Inside a robot's wrist, a worm wheel turns on a hollow shaft. Your part carries the bearing behind the wheel and closes off the greased gear chamber. Measure from the wheel's mid-plane, along its axis, away from the output. Angles run anticlockwise, seen from the output.

- Bearing 6804 (20 × 32 × 7 mm) sits from 16 to 23 mm. The wheel's hub, 28 mm across, ends at 16 mm; its teeth end at 8 mm.
- The housing's bore is 70 mm and steps down to 54 mm at 16 mm, toward the wheel. Three M3 screws come in radially through it at 19.5 mm, at 40°, 90° and 160°.
- At 23 mm a sensor needs a flat face and two M3 threads 14 mm apart, centred 22.5 mm out at 90°. A slip ring's tether needs an M3 thread 26 mm out at 0°.

Peak loads on the bearing are about 1.5 kN radial and 450 N axial, toward the output. We need 40 a year.

Everything that matters here is round and concentric, so the plate is turned from 6061 and then drilled and tapped in a jig.

The disc is 69.95 mm across, 0.05 mm under the housing's bore, so the radial load passes straight into the housing and not through the screws. It is 7 mm thick, the same as the bearing, and its back lies flush for the sensor. The axial load pushes the bearing onto its lip and the disc onto the housing's step, so the three radial M3 screws only hold the plate in place. Even if they took all of it, that would be 450 / 3 = 150 N each, about 30 MPa in shear.

The bearing presses into a 31.99 mm seat against a lip 2 mm thick. The lip stands on a raised ring toward the wheel, so it costs no depth in the seat. Its 29 mm bore clears the turning hub by 0.5 mm all round, which also keeps most of the grease in the chamber.

CAD program (FreeCAD, mm):

```python
"""Wrist bearing plate. z = 0 is the wheel's mid-plane, and z runs toward the output, so the brief's distances are negative here."""

from math import cos, radians, sin
import FreeCAD as App
import Part
from FreeCAD import Vector


def polar(r, angle):
    return r * cos(radians(angle)), r * sin(radians(angle))


def both(*points):
    """Each point and its mirror image about the first axis."""
    return [(u, side * v) for u, v in points for side in SIDES]


SIDES = (-1, 1)  # left, right
PITCH = {3: 0.5}
LEAD_IN = 0.5
PLAY = 0.05
TIGHT = 0.01
BEARING = {"6804": (20, 32, 7)}
SPACER_STUD = 4
READ_HEAD = dict(size=(9, 22, 10), screws=both((0, 7)), gap=1)
WRIST = dict(side=-1, half=16, inner=23, room=70, nut=28, bearing="6804", tether=26)
LIP = 2
UP = Vector(0, 0, 1)


def turned(*corners):
    """Revolves corners (diameter, level) about the z axis; a third number chamfers that corner."""
    points, plain = [], [Vector(c[0] / 2, 0, c[1]) for c in corners]
    for k, c in enumerate(corners):
        beside = (plain[k - 1], plain[(k + 1) % len(plain)])
        points += [plain[k] + (p - plain[k]).normalize() * c[2] for p in beside] if len(c) == 3 else [plain[k]]
    profile = Part.Face(Part.makePolygon(points + [points[0]]))
    return profile.revolve(Vector(0, 0, 0), UP, 360)


def drilled(shape, places, d, depth):
    """Each place is a point on the surface and the direction of drilling."""
    return shape.cut([Part.makeCylinder(d / 2, depth, point, way) for point, way in places])


def tapped(shape, places, m, depth):
    """A blind thread, with its core hole two pitches deeper."""
    shape = drilled(shape, places, m, depth)
    return drilled(shape, places, round(m - PITCH[m] + 0.001, 2 if m < 3 else 1), depth + 2 * PITCH[m])


def housed(size):
    """The bore that a bearing's outer ring is pressed into."""
    return BEARING[size][1] - TIGHT


def lip_d(joint):
    return BEARING[joint["bearing"]][1] - 3


def head_screws(joint):
    """The screws in the foot of the encoder's read head."""
    r = joint["nut"] / 2 + 3 + READ_HEAD["gap"] + READ_HEAD["size"][0] / 2
    turn = App.Rotation(UP, -90 * joint["side"])
    return [(turn.multVec(Vector(r + x, -y, -joint["inner"])), UP) for x, y in READ_HEAD["screws"]]


def plate_screws(joint, r):
    """Radial screws, through the housing into the rim of the bearing plate."""
    level = -(joint["half"] + joint["inner"]) / 2
    rim = [polar(r, joint["side"] * angle) for angle in (200, 270, 320)]
    return [(Vector(x, y, level), Vector(-x, -y, 0)) for x, y in rim]


def tether_post(joint):
    return Vector(joint["tether"], 0, -joint["inner"]), UP


joint = WRIST
half, inner, room = joint["half"], joint["inner"], joint["room"]

d, lip, boss = housed(joint["bearing"]), LIP - half, BEARING[joint["bearing"]][1] + 6
p = turned((lip_d(joint), lip), (boss, lip), (boss, -half), (room - PLAY, -half, 0.3), (room - PLAY, -inner, 0.3),
           (d, -inner, LEAD_IN), (d, -half), (lip_d(joint), -half))
p = tapped(p, plate_screws(joint, room / 2), 3, 7.5)
p = drilled(p, head_screws(joint), 3, inner)
p = tapped(p, [tether_post(joint)], 3, SPACER_STUD + 0.3)

result = p
Part.show(result)
```
